The front door of a cabinet is a bowed steel skin, open at top and bottom. One part closes either end and ties the door's two sides together. Sizes run sideways from the door's centreline, forward from its back plane and along from the skin's end.

- Skin outline: 22 forward from 298 to 252 on each side, then sloping to 36 forward at 227, flat between; bends of about 12 radius at 252 and 227. At 298 it turns back into the door's sides with 3 radius outside.
- Upright stiffeners lie in the back plane from 257 to 298 on each side and stop 16.5 short of the skin's end.
- The frame is 5 beyond the skin's end; the door must swing past it.
- The same part must fit top and bottom.
- Welded on, then painted. Indoors.
- 60,000 a year.

The end needs a plate of the skin's own outline and a tie across the back. One folded blank does both.

It is 1.5 mm DC01. The plate lies on the skin's end, so it uses 1.5 of the 5 mm to the frame. Its front edge follows the bow with 12 mm radii. Its two front corners at 298 are rounded to 3 mm in the blank, like the skin's bends there. Square corners would stand 1.2 mm proud of those bends, as sharp points on a swinging door. At the back a lip turns 18 mm over, measured outside, which brings it 16.5 past the skin's end, exactly to the stiffeners. Welded to them, it closes the door's frame.

Between 252 on either side the lip is 4 mm shallower, and seven slots of 16 × 3 mm run along it. The lip stops 3 mm short of each side, which relieves the corners for the fold.

The part is symmetrical about the centreline, so turned over it fits the other end. It is blanked across the strip, folded once on the brake and coated with the welded door.

CAD program (FreeCAD, mm):

```python
"""Door cap, as at the door's upper end.

The origin is on the centreline, level with the skin's end and 6 behind the door's back plane; forward is -Y, out of the door's end is +Z.
"""

import FreeCAD as App
import Part
from FreeCAD import Vector

T = 1.5
DOOR_X = 298
DOOR_IN = -6
DOOR_OUT = -28
BULGE_Y, BULGE_X, MARGIN_X, BULGE_R = -42, 227, 252, 12
CAP_LIP = 18

FRONT_SECTION = [(-DOOR_X, DOOR_OUT), (-MARGIN_X, DOOR_OUT), (-BULGE_X, BULGE_Y), (BULGE_X, BULGE_Y), (MARGIN_X, DOOR_OUT), (DOOR_X, DOOR_OUT)]


def prism(points, direction):
    return Part.Face(Part.makePolygon(points + points[:1])).extrude(direction)


def edge_at(shape, x, y, z):
    """The edge whose middle is nearest to the point."""
    point = Vector(x, y, z)
    return min(shape.Edges, key=lambda e: e.CenterOfMass.distanceToPoint(point))


outline = [(-DOOR_X, DOOR_IN - 3 * T), *FRONT_SECTION, (DOOR_X, DOOR_IN - 3 * T)]
plate = prism([Vector(x, y, 0) for x, y in outline], Vector(0, 0, T))
plate = plate.makeFillet(BULGE_R, [edge_at(plate, x, y, T / 2) for x, y in FRONT_SECTION[1:-1]])
# The front corners follow the skin's bends, of outer radius 2 * T
plate = plate.makeFillet(2 * T, [edge_at(plate, x, DOOR_OUT, T / 2) for x in (-DOOR_X, DOOR_X)])

# A folded strip; its bend has inner radius T
lip_section = [
    (DOOR_IN, T - CAP_LIP),
    (DOOR_IN, T),
    (DOOR_IN - 4 * T, T),
    (DOOR_IN - 4 * T, 0),
    (DOOR_IN - T, 0),
    (DOOR_IN - T, T - CAP_LIP),
]
lip = prism([Vector(2 * T - DOOR_X, y, z) for y, z in lip_section], Vector(2 * (DOOR_X - 2 * T), 0, 0))
lip = lip.makeFillet(T, [edge_at(lip, 0, DOOR_IN - T, 0)])
lip = lip.makeFillet(2 * T, [edge_at(lip, 0, DOOR_IN, T)])

notch = Part.makeBox(2 * MARGIN_X, 6, 8, Vector(-MARGIN_X, DOOR_IN - 3, T - CAP_LIP - 4))
notch = notch.makeFillet(3, [edge_at(notch, x, DOOR_IN, T - CAP_LIP + 4) for x in (-MARGIN_X, MARGIN_X)])

# One slot, 16 x 3, in the middle of the row
y, z = DOOR_IN - 3, -6.5
slot_wire = Part.Wire([
    Part.LineSegment(Vector(-6.5, y, z - 1.5), Vector(6.5, y, z - 1.5)).toShape(),
    Part.Arc(Vector(6.5, y, z - 1.5), Vector(8, y, z), Vector(6.5, y, z + 1.5)).toShape(),
    Part.LineSegment(Vector(6.5, y, z + 1.5), Vector(-6.5, y, z + 1.5)).toShape(),
    Part.Arc(Vector(-6.5, y, z + 1.5), Vector(-8, y, z), Vector(-6.5, y, z - 1.5)).toShape(),
])
slot = Part.Face(slot_wire).extrude(Vector(0, 6, 0))
slots = [slot.translated(Vector(75 * i, 0, 0)) for i in range(-3, 4)]

result = plate.fuse(lip).cut(notch).cut(Part.makeCompound(slots)).removeSplitter()
Part.show(result)
```
